The leads to a robot's arm must part inside its turning frame, so that they can be changed without pulling them through the waist. This part holds the couplings.

What it has to take:
- one power feed-through, M23 x 1, with 28 mm plugs on both sides;
- two signal feed-throughs, M17 x 1, with 21 mm plugs on both sides;
- one air coupling, M16 x 1.5, with a 19 mm hexagon;
- two M6 earth points, one used from each side.

It stands at the upright edge of a mild steel side wall, 12 mm thick, and reaches inward from the wall's outer face. Leads arrive square to it. Plugs are tightened by hand in a cramped frame. The load is only the pull of the leads. The plate is painted, like the frame. Dusty surroundings; 60 a year.

Hand room sets the size. I place the four couplings on a 34 mm square, which leaves 9.5 mm between the 28 mm power plug and a 21 mm signal plug beside it. The first column stands 32 mm from the wall's outer face, so the big plug still clears the wall by 6 mm. The two earth points sit 33 mm above the upper row, out of the plugs' way.

That makes a plate of 86 by 102 mm. Its outer 12 mm lies on the wall's edge and is welded there, so it is S235 like the wall, and its free corners are rounded to 10 mm for the fitter's hands.

At 6 mm thick the feed-throughs screw straight into the plate, with six turns on the 1 mm pitches and four on the air coupling. No nuts are needed behind, where nobody could hold them. But the feed-throughs have no shoulder to tighten against, so they go in with thread lock, which keeps them from turning with their plugs. It is laser-cut and tapped in a jig before welding. For painting, the threads are masked, and so is the face under each earth lug, since paint there would insulate it.

The part in build123d (millimetres):

```python
"""Coupling plate. The arm's leads part here, so that they can be changed.

The origin is the middle of the four couplings, 49 mm inward from the wall's outer face. x points inward, y up, and z = 0 lies on the wall's edge.
"""

import math
from build123d import *

WALL_IN, WALL_T = 208, 12
WALL_OUT = WALL_IN + WALL_T
POWER_PLUG = (23, 28, 45)
SIGNAL_PLUG = (17, 21, 38)
AIR_THREAD = 16
COUPLER_CENTRE, COUPLER_EDGES, COUPLER_T, COUPLER_PITCH, COUPLER_EARTHS = (-171, 1123), (37, -37, 65), 6, 34, [(0, 50), (22, 50)]
ADD, CUT = Mode.ADD, Mode.SUBTRACT
LOW = (Align.CENTER, Align.CENTER, Align.MIN)


def sin(angle):
    return math.sin(math.radians(angle))


def tan(angle):
    return math.tan(math.radians(angle))


def corners(x, y, at=(0, 0)):
    return [(at[0] + i * x / 2, at[1] + j * y / 2) for i in (-1, 1) for j in (-1, 1)]


def rounded_edges(points, closed=True):
    """Lines through points; a third number rounds that corner."""
    marks, edges = [], []
    for k, (x, y, *r) in enumerate(points):
        p = Vector(x, y)
        a, b = ((Vector(*points[i % len(points)][:2]) - p).normalized() for i in (k - 1, k + 1))
        half = a.get_angle(b) / 2
        marks.append((p + a * (r[0] / tan(half)), p + (a + b).normalized() * (r[0] / sin(half) - r[0]), p + b * (r[0] / tan(half))) if r else (p, None, p))
    for k, (start, middle, end) in enumerate(marks):
        if middle is not None:
            edges.append(Edge.make_three_point_arc(start, middle, end))
        if closed or k + 1 < len(marks):
            edges.append(Edge.make_line(end, marks[(k + 1) % len(marks)][0]))
    return edges


def upward(edges):
    face = Face(Wire(edges))
    return face if face.normal_at().Z > 0 else -face


def outline(points):
    return upward(rounded_edges(points))


def disc(d, z0, z1, at=((0, 0),), mode=ADD):
    with Locations(*[(x, y, min(z0, z1)) for x, y in at]):
        Cylinder(d / 2, abs(z1 - z0), align=LOW, mode=mode)


def holes(d, z0, z1, at=((0, 0),)):
    disc(d, z0, z1, at, CUT)


COUPLERS = dict(zip(("power", "gripper", "encoder", "air"), corners(COUPLER_PITCH, COUPLER_PITCH)))
COUPLER_THREADS = dict(power=(POWER_PLUG[0], 1), gripper=(SIGNAL_PLUG[0], 1), encoder=(SIGNAL_PLUG[0], 1), air=(AIR_THREAD, 1.5))

inner, low, high = COUPLER_EDGES
outer = -WALL_OUT - COUPLER_CENTRE[0]
with BuildPart() as part:
    extrude(outline([(outer, low), (inner, low, 10), (inner, high, 10), (outer, high)]), COUPLER_T)
    for name, centre in COUPLERS.items():
        holes(COUPLER_THREADS[name][0], 0, COUPLER_T, [centre])
    holes(6, 0, COUPLER_T, COUPLER_EARTHS)

result = part.part
```
